The canopy closes the top of a spraying quadcopter's electronics bay. Datum: the crossing of the arm axes, z up, nose toward -x.
- Seam with the lower shell at z -28. Its plan runs from x -163 to 187 within y ±59 (rear corners cut 20 x 15); beside that it has R200 sides at y ±151 and flats 150 mm out across each arm. The shell's lip stands 3.6 mm inside this edge and carries 2 mm foam tape.
- Four diagonal arms, 44 wide and 38 high, in rubber with a 3 mm neck. At the nose, a camera 56 wide, top at z 7, in the same rubber.
- Held from below at (±26, ±125), where the lower shell's posts end at z -28.
- Two 6.35 mm antenna connectors at (0, ±151, 0).
- Room for a satellite receiver: x 83 to 127, y ±25, top at z 75. It must receive through the canopy.
- Sun, spray and hose water.
- 1,000 a year.

The receiver rules out metal, and the sun rules out plain ABS, so I mould the canopy in ASA. Its wall is 2.2 mm thick up to a waist line at z 9, where the outside steps in by 0.3 mm, and 1.9 mm above that. At the seam the wall leaves 1.4 mm beside the lip and squeezes the 2 mm tape by 30%.

The roof slopes down at 19 degrees from near the middle. Over the receiver's far end it would be down to about z 60, too low for a top at 75. A raised spine along the middle gives the room without lifting the whole roof.

No screw pierces the top. Four 8 mm bosses hang from the roof to z 42, with holes for melted-in M3 inserts. Pillars 70 mm long reach from there to the posts.

The arm and camera openings run down to the seam, so the canopy lifts straight off. Their sides lean 3 degrees, so that cavity and core shut without rubbing. The outer walls have 1 degree of draft. The two 6.5 mm antenna holes lie across the draw and are drilled afterwards, which saves two slides.

The part in FreeCAD (millimetres):

```python
"""Canopy."""

import math

import FreeCAD as App
import Part
from FreeCAD import Vector

ARM_ANGLES = (225, 315, 45, 135)
DRAFT, PIN_DRAFT, SHUT_OFF = 1, 0.6, 3
SHELL_WALL, SHELL_ROUND, INSIDE_ROUND = 2.2, 5, 1.5
SEAM_Z = -28
ARM_FACE, SIDE_Y, SIDE_R = 150, 151, 200
DRUM_FRONT, DRUM_REAR, DRUM_TOP = -158, 164, 92
ROOF_APEX, ROOF_SLOPE = 105, 0.35
SPINE = ((-163, SEAM_Z), (-161.5, 61), (-127, 83), (2, 105), (174, 80), (185, 70), (187, SEAM_Z))
SPINE_HALF, SPINE_TOP_HALF, SPINE_BEVEL = 59, 44, (14, 19)
WAIST_LINE_Z, WAIST_STEP = 9, 0.3
POST_X = 26
POST_Y = 125
POST_TOP = -28
STANDOFF_L = 70
INSERT_D = 4
CAMERA_W = 56
CAMERA_TOP = 7
SMA_HOLE = 6.5
ROOT_W = 44
ROOT_H = 38
COLLAR_NECK = 3
X, Y, Z = Vector(1, 0, 0), Vector(0, 1, 0), Vector(0, 0, 1)
SIDES = (1, -1)


def tan(angle):
    return math.tan(math.radians(angle))


def corners(x, y):
    return [(x, y), (-x, y), (-x, -y), (x, -y)]


def heading(angle):
    return App.Rotation(Z, angle).multVec(X)


ANTENNA_SEAT = (Vector(0, SIDE_Y + SEAM_Z * tan(DRAFT), 0), Vector(0, 1, tan(DRAFT)).normalize())


def peg(d, at, way, length, draft=0):
    """A round boss that narrows by its draft."""
    if draft:
        return Part.makeCone(d / 2, d / 2 - length * tan(draft), length, at, way)
    return Part.makeCylinder(d / 2, length, at, way)


def slopes(line):
    """The facets (point, outward normal) along a clockwise line of (distance, height)."""
    return [(X * a + Z * b, (X * (b - d) + Z * (c - a)).normalize()) for (a, b), (c, d) in zip(line, line[1:])]


def both_sides(facets):
    return [tuple(Vector(v.x, side * v.y, v.z) for v in facet) for facet in facets for side in SIDES]


def trim(shape, point, normal):
    """Cut away all that lies beyond a plane."""
    return shape.cut(Part.makeCylinder(1000, 1000, point, normal))


def sharp_body(facets, inset):
    body = Part.makeBox(700, 700, 700, Vector(-350, -350, -350))
    for point, normal in facets:
        normal = Vector(normal).normalize()
        body = trim(body, point - normal * inset, normal)
    return body.Solids[0]


def faceted(facets, radius, inset):
    """A body bounded by facets, with all edges rounded; inset gives the room inside a wall."""
    return sharp_body(facets, radius).makeOffsetShape(radius - inset, 0.0001, inter=True, join=0)


def arm_ways():
    return [heading(angle) for angle in ARM_ANGLES]


def middle(edge):
    return edge.valueAt((edge.FirstParameter + edge.LastParameter) / 2)


def shared_edges(form, first, second):
    """The edges of a fused form where the skins of its two bodies meet."""
    skins = (first.Shells[0], second.Shells[0])
    return [
        edge for edge in form.Edges
        if middle(edge).z > SEAM_Z
        and all(skin.distToShape(Part.Vertex(middle(edge)))[0] < 0.01 for skin in skins)
    ]


def canopy_form(inset):
    roof = [
        (Z * DRUM_TOP, Z),
        (Vector(DRUM_FRONT, 0, SEAM_Z), Vector(-1, 0, tan(DRAFT))),
        (Vector(DRUM_REAR, 0, SEAM_Z), Vector(1, 0, tan(DRAFT))),
    ]
    roof += [(Z * ROOF_APEX, Z + heading(angle) * ROOF_SLOPE) for angle in range(0, 360, 45)]
    roof += [(way * ARM_FACE + Z * SEAM_Z, way + Z * tan(DRAFT)) for way in arm_ways()]
    ridge = slopes(SPINE)
    bevels = [(point + Y * SPINE_TOP_HALF, normal * SPINE_BEVEL[0] + Y * SPINE_BEVEL[1]) for point, normal in ridge[2:]]
    floor = (Z * (SEAM_Z - 15), Z * -1)
    spine = [floor, *ridge, *both_sides([(Vector(0, SPINE_HALF, SEAM_Z), Vector(0, 1, tan(DRAFT))), *bevels])]

    drum = trim(faceted([floor, *roof], SHELL_ROUND, inset), Z * (SEAM_Z - 5), Z * -1)
    for side in SIDES:
        at = Vector(0, side * (SIDE_R - SIDE_Y), SEAM_Z - 10)
        drum = drum.common(peg(2 * (SIDE_R - inset + 10 * tan(DRAFT)), at, Z, 160, DRAFT))
    rims = [
        edge for face in drum.Faces if isinstance(face.Surface, Part.Cone)
        for edge in face.Edges if middle(edge).z > SEAM_Z
    ]
    drum = drum.makeFillet(SHELL_WALL + INSIDE_ROUND - inset, rims)

    back = faceted(spine, SHELL_ROUND, inset)
    form = drum.fuse(back)
    if inset < SHELL_WALL / 2:  # the creases beside the spine
        form = form.makeFillet(INSIDE_ROUND + inset, shared_edges(form, drum, back))
    return trim(form, Z * (SEAM_Z - inset), Z * -1)


def notch(half, top, way, below=0):
    """The canopy's opening round an arm or the camera."""
    half, top = half + COLLAR_NECK, top + COLLAR_NECK
    foot, head = (half - z * tan(SHUT_OFF) for z in (SEAM_Z - below, top))
    origin, across = way * (ARM_FACE - 8), Z.cross(way)
    line = [(-foot, SEAM_Z - below), (foot, SEAM_Z - below), (head, top), (-head, top), (-foot, SEAM_Z - below)]
    face = Part.Face(Part.makePolygon([origin + across * a + Z * b for a, b in line]))
    return face.extrude(way * 30)


def canopy_notches():
    """The openings for the arms' collars and the camera, open toward the seam."""
    places = [*((way, ROOT_W / 2, ROOT_H / 2) for way in arm_ways()), (X * -1, CAMERA_W / 2, CAMERA_TOP)]
    return [notch(half, top, way, below=1) for way, half, top in places]


def canopy_moulding():
    posts = [Vector(x, y, POST_TOP + STANDOFF_L) for x, y in corners(POST_X, POST_Y)]
    wall_middle = canopy_form(SHELL_WALL / 2)
    bosses = [peg(2 * INSERT_D, at, Z, 40, -DRAFT / 2).common(wall_middle) for at in posts]

    waist_line = peg(3 * SIDE_R, Z * WAIST_LINE_Z, Z, ROOF_APEX).cut(canopy_form(WAIST_STEP))

    canopy = canopy_form(0).cut(waist_line)
    canopy = canopy.cut(canopy_form(SHELL_WALL))
    for opening in canopy_notches():
        canopy = canopy.cut(opening)
    canopy = canopy.fuse(bosses).removeSplitter()
    for at in posts:
        canopy = canopy.cut(peg(INSERT_D + 0.03, at, Z, 16, PIN_DRAFT))
    return canopy


canopy = canopy_moulding()
for point, normal in both_sides([ANTENNA_SEAT]):
    canopy = canopy.cut(peg(SMA_HOLE, point + normal, normal * -1, 6))

result = canopy
Part.show(result)
```
